A pivot in a heavy positioner's strut joint turns on this pin, and 480 are needed a year. From the pivot's middle outward, each side has half of a 32 mm block with a 12 mm reamed bore whose mouth is broken 0.5, a 5 mm spacer, and a bearing inner ring 10 wide with a 12 mm bore. A disc then closes the ring at 31 mm, its pilot reaching 1.5 mm back into the bore. An M6 × 12 screw, its head seated 33 mm from the middle, draws each disc inward and must clamp the whole stack. At worst, with the strut swung aside, one bearing puts 6.4 kN on the pin, at the middle of its ring. Fitters must be able to push the pin in and out by hand on site.

Bending decides the steel. At worst a bearing presses with 6.4 kN about 10.5 mm outside the block's support, and the section there, drilled for the screw, has a modulus of 165 mm³. That gives 407 MPa, which tempered 42CrMo4 carries.

The pin is a plain cylinder, ground to 11.99 mm. It is a push fit in block and rings, so no press is needed.

Its length is 58 mm, while the stack measures 62. Each end stops 0.5 mm short of the disc's pilot, so the screws clamp rings, spacers and block and never bottom on the pin.

Both ends are tapped M6, 10 mm deep, and the screws use 8 mm of that. I turn the pin from both ends with grinding stock, tap it, then grind it. The 0.5 mm end chamfers lead it into the bores.

CAD program (FreeCAD, mm):

```python
"""Joint pin."""

import math

import FreeCAD as App
import Part
from FreeCAD import Vector

M6 = (6, 1, 5)  # ISO 261 thread, tap drill: d, pitch, core
RUN_OUT = 3  # pitches of drilled hole under a blind thread
POINT_ANGLE = 140
EDGE = 0.5  # lead-in chamfer
PIN_D, PIN_L, PIN_FIT, PIN_TAP_DEPTH = 12, 58, 0.01, 10  # ground to g5, a push fit in block and bearings


def point_length(d):
    return d / 2 / math.tan(math.radians(POINT_ANGLE / 2))


def drilled(d, depth):
    """What a drill takes under z = 0."""
    point = point_length(d)
    hole = Part.makeCylinder(d / 2, depth, Vector(0, 0, -depth))
    return hole.fuse(Part.makeCone(0, d / 2, point, Vector(0, 0, -depth - point)))


def tapped(tap, depth):
    """A blind thread with its drilled run-out."""
    d, pitch, core = tap
    thread = Part.makeCylinder(d / 2, depth, Vector(0, 0, -depth))
    mouth = Part.makeCone(d / 2, (d + pitch) / 2, pitch / 2, Vector(0, 0, -pitch / 2))
    return drilled(core, depth + RUN_OUT * pitch).multiFuse([thread, mouth]).removeSplitter()


pin = Part.makeCylinder((PIN_D - PIN_FIT) / 2, PIN_L, Vector(0, 0, -PIN_L / 2))
pin = pin.makeChamfer(EDGE, [e for e in pin.Edges if isinstance(e.Curve, Part.Circle)])

top_hole = tapped(M6, PIN_TAP_DEPTH).translated(Vector(0, 0, PIN_L / 2))
bottom_hole = top_hole.rotated(Vector(0, 0, 0), Vector(1, 0, 0), 180)

result = pin.cut(top_hole).cut(bottom_hole).removeSplitter()
Part.show(result)
```
